Behind the lower edge of a service hatch in the robot's skirt, something has to take the hatch's two lower screws. That is this part; 50 a year.

Heights are from the floor, x from the middle. The skirt is a 3 mm nylon shell, painted outside, and no fixings may show on it. The opening's lower edge is level at 298 mm and 238 mm wide. At 311 mm, the shell's inner face is an arc of 220 mm radius, and the radius shrinks by about 0.2 mm per mm of height. The hatch is 3 mm thick and continues the same skin. Its M3 countersunk screws, 10 mm long, sit at 309 mm, x = ±62.8 mm, square to the skin. The threads should begin 3.2 mm under the outer surface and survive many openings.

The load is the hatch's own weight and a technician's tug. It has to go in through the opening, which is 428 mm high.

No screws may show outside, so the ledge is bonded to the shell's inner face. That face is a cone-like curve, but over the 13 mm that are bonded its radius changes by less than 3 mm, so a strip bent to one radius and leaned with the wall would lie within 0.1 mm of it. Such a strip would still need a threaded boss fixed on for each screw. Laser-sintered PA12 makes strip and bosses in one piece, is drawn to the face's own curve, less 0.2 mm for adhesive, and costs no tooling. Sintering holds only about ±0.3 mm. The shell is moulded hollow, so no tool shapes its inner face, and its wall can vary by about a fifth, or 0.6 mm. The adhesive must therefore be one that fills gaps of up to 0.2 + 0.3 + 0.6 = 1.1 mm. Where the wall is too thick for the ledge to sit 3.2 mm under the outer surface, it is rubbed down inside before bonding.

It is a strip 4 mm thick, 148 mm long and 33 mm high. Thirteen millimetres lie below the opening's edge as the bonding area, and 20 mm stand up behind the hatch to back it and hold the screws. It needn't run the full 238 mm, since the two screws are only 126 mm apart.

Threads cut in nylon would wear out with repeated opening. Each screw gets a 10 mm boss, square to the skin, with a 4 mm hole for a brass M3 insert 5.7 mm long. The bosses are 8.2 mm deep and begin 3.2 mm under the outer surface, just behind the hatch. The holes go right through, so a screw's tip can't bottom.

The part in CadQuery (millimetres):

```python
"""Skirt lower ledge."""

import math
import cadquery as cq

WALL = 3.0
LEDGE_BOND = 0.2
INSERT_D, INSERT_L = 4.0, 5.7  # M3 heat-set insert
SKIRT_ROWS = [
    (35, 269, -270, 268, -1, 0, 0), (76, 270, -273, 268, -2, 0, 0), (137, 260, -265, 256, -4, 0, 0),
    (209, 244, -251, 237, -7, 0, 0), (311, 223, -234, 212, -11, 0, 0), (413, 199, -214, 185, -14, 0, 0),
    (515, 176, -193, 158, -17, 0, 0), (607, 156, -175, 138, -18, 0, 0), (679, 144, -163, 126, -18, 0, 0),
    (750, 138, -156, 122, -15, 0, 0), (827, 136, -156, 123, -12, 0, 0)]
SKIRT_HATCH = (298, 726, 119, 82, 7)
HATCH_SEAT = WALL + 0.2
LEDGE_T, LEDGE_IN, LEDGE_OUT, LEDGE_SHARE, HATCH_SCREW_IN = 4.0, 20.0, 13.0, 0.62, 11.0


def faired(rows, spans):
    """A cubic spline through each column of the rows, which lie spans apart; it is run through from 0 to 1."""
    knots = [sum(spans[:k]) for k in range(len(spans) + 1)]
    rates = [[(v - u) / h for u, v in zip(a, b)] for a, b, h in zip(rows, rows[1:], spans)]
    slopes = [*rates, rates[-1]]
    for _ in range(30):
        for k in range(1, len(spans)):
            g, h = spans[k - 1], spans[k]
            slopes[k] = [(3 * (p * h + q * g) - h * a - g * b) / (2 * (g + h)) for p, q, a, b in zip(rates[k - 1], rates[k], slopes[k - 1], slopes[k + 1])]

    def row(s):
        k = min(max(sum(knot <= s * knots[-1] for knot in knots) - 1, 0), len(spans) - 1)
        h = spans[k]
        t = (s * knots[-1] - knots[k]) / h
        return [(1 - t) ** 2 * ((1 + 2 * t) * a + t * h * p) + t * t * ((3 - 2 * t) * b + (t - 1) * h * q)
                for a, b, p, q in zip(rows[k], rows[k + 1], slopes[k], slopes[k + 1])]
    return row


def upright_skin(rows):
    """The surface through level rows: s runs up it, turn runs round it from the front."""
    row = faired(rows, [math.dist(a[:4], b[:4]) for a, b in zip(rows, rows[1:])])

    def point(s, turn):
        z, half, front, back, widest, full_front, full_back = row(s)
        ahead, across = math.cos(turn), math.sin(turn)
        share = 0.5 + ahead * (3 - ahead ** 2) / 4
        depth = share * (widest - front) * (1 + full_front * across ** 2) + (1 - share) * (back - widest) * (1 + full_back * across ** 2)
        return cq.Vector(half * across, widest - ahead * depth, z)
    return point


SKIRT_SKIN = upright_skin(SKIRT_ROWS)


def outward(skin, s, turn, step=1e-4):
    return (skin(s, turn + step) - skin(s, turn - step)).cross(skin(s + step, turn) - skin(s - step, turn)).normalized()


def lofted(skin, inset, rings, around, seam=180):
    """The solid that lies inset within a skin."""
    sections = []
    for k in range(rings + 1):
        s = k / rings
        turns = [math.radians(seam + 360 * (j + 0.5) / around) for j in range(around)]
        points = [skin(s, turn) - outward(skin, s, turn) * inset for turn in turns]
        if k in (0, rings):
            axis = (skin(s, 0) - skin(s, math.pi)).cross(skin(s, math.pi / 2) - skin(s, -math.pi / 2)).normalized()
            level = sum(p.dot(axis) for p in points) / around
            points = [p + axis * (level - p.dot(axis)) for p in points]
        way = ((points[1] - points[-1]) * 8 - points[2] + points[-2]) * (1 / 12)
        edge = cq.Edge.makeSpline([*points, points[0]], tangents=[way, way], parameters=list(range(around + 1)), scale=False)
        sections.append(cq.Wire.assembleEdges([edge]))
    return cq.Solid.makeLoft(sections)


def spot(skin, z, x=0.0):
    """The plane that touches the back of an upright skin at height z and at x."""
    low, high = 0.0, 1.0
    for _ in range(30):
        s = (low + high) / 2
        low, high = (s, high) if skin(s, 0).z < z else (low, s)
    turn = math.pi - math.asin(x / skin(s, math.pi / 2).x)
    normal = outward(skin, s, turn)
    return cq.Plane(origin=skin(s, turn), xDir=cq.Vector(0, 0, 1).cross(normal), normal=normal)


loft = lofted(SKIRT_SKIN, WALL, 24, 32)
bottom, _, wide_bottom, _, _ = SKIRT_HATCH
screws = [spot(SKIRT_SKIN, bottom + HATCH_SCREW_IN, side * (wide_bottom * LEDGE_SHARE - HATCH_SCREW_IN)) for side in (-1, 1)]

middle = bottom + (LEDGE_IN - LEDGE_OUT) / 2
strip = (
    cq.Workplane("XZ", origin=(0, 40, middle))
    .rect(2 * LEDGE_SHARE * wide_bottom, LEDGE_IN + LEDGE_OUT)
    .extrude(-250)
    .edges("|Y").fillet(5)
    .intersect(cq.Workplane(obj=loft.moved(cq.Location((0, -LEDGE_BOND, 0)))))
    .cut(cq.Workplane(obj=loft.moved(cq.Location((0, -LEDGE_BOND - LEDGE_T, 0)))))
)
for screw in screws:
    strip = strip.union(cq.Workplane(screw).workplane(offset=-HATCH_SEAT).circle(5).extrude(-(INSERT_L + 2.5)))
for screw in screws:
    strip = strip.cut(cq.Workplane(screw).circle(INSERT_D / 2).extrude(-15))

result = strip
```
